We need the pin on which a drive wheel's arm swings in a hospital delivery robot. The arm moves 8 degrees each way, all day, close above a floor that is mopped.

The pin passes through a fork. Its two cheeks are 6 mm thick, with outer faces 38.2 mm apart and reamed 10 mm holes. Between them sits the arm, with two plain plastic bushes of 10 mm bore; each is 10 mm long, and they measure 26 mm over their flanges.

In a knock at a lift sill the tyre takes 600 N, 48 mm to one side of the fork's middle. The pin then sees 29 N m of tilt and about 220 N of straight load. A service technician must be able to draw it out without a press. Two go in each robot, 1,200 a year.

The pin runs in plastic bushes near a wet floor, so it must stay smooth and free of rust. Stainless 303 does that without a coating and turns well from bar.

The tilt is the load that counts. Across cheeks 32 mm apart, 29 N m makes about 900 N, and half the straight load brings one cheek to 1,010 N. That acts 8 mm from the middle of the nearest bush: 1,010 × 8.1/97 = 84 MPa in a 10 mm pin, which is comfortable.

I turn it to 9.96 mm so that it slides in by hand. A 14 mm head, 2.5 mm thick, stops it at one cheek. At the other end a groove 8 mm across takes a standard E-clip. The groove starts 38.4 mm from the head, 0.2 mm beyond the cheek, so the clip snaps in clear of it. It lies outside the fork, where the pin hardly bends.

The model, in CadQuery:

```python
"""Pivot pin."""

import cadquery as cq

ARM_NECK = 24
PIN_D = 10
BUSH_FLANGE = 1
FORK_CHEEK = 6
FORK_PLAY = 0.2
FORK_GAP = ARM_NECK + 2 * BUSH_FLANGE + FORK_PLAY
FORK_W = FORK_GAP + 2 * FORK_CHEEK

edge = 0.5
PIN_HEAD, PIN_GROOVE, PIN_GROOVE_W, PIN_CLIP = (14, 2.5), 8, 1.05, FORK_W + 0.2  # groove for an E-clip DIN 6799 8

result = (
    cq.Workplane("XY")
    .circle(PIN_HEAD[0] / 2)
    .extrude(-PIN_HEAD[1])
    .faces(">Z")
    .workplane()
    .circle((PIN_D - 0.04) / 2)
    .extrude(PIN_CLIP)
    .faces(">Z")
    .workplane()
    .circle(PIN_GROOVE / 2)
    .extrude(PIN_GROOVE_W)
    .faces(">Z")
    .workplane()
    .circle((PIN_D - 0.04) / 2)
    .extrude(4 - PIN_GROOVE_W)
    # both ends are chamfered
    .faces("<Z or >Z")
    .edges()
    .chamfer(edge)
)
```
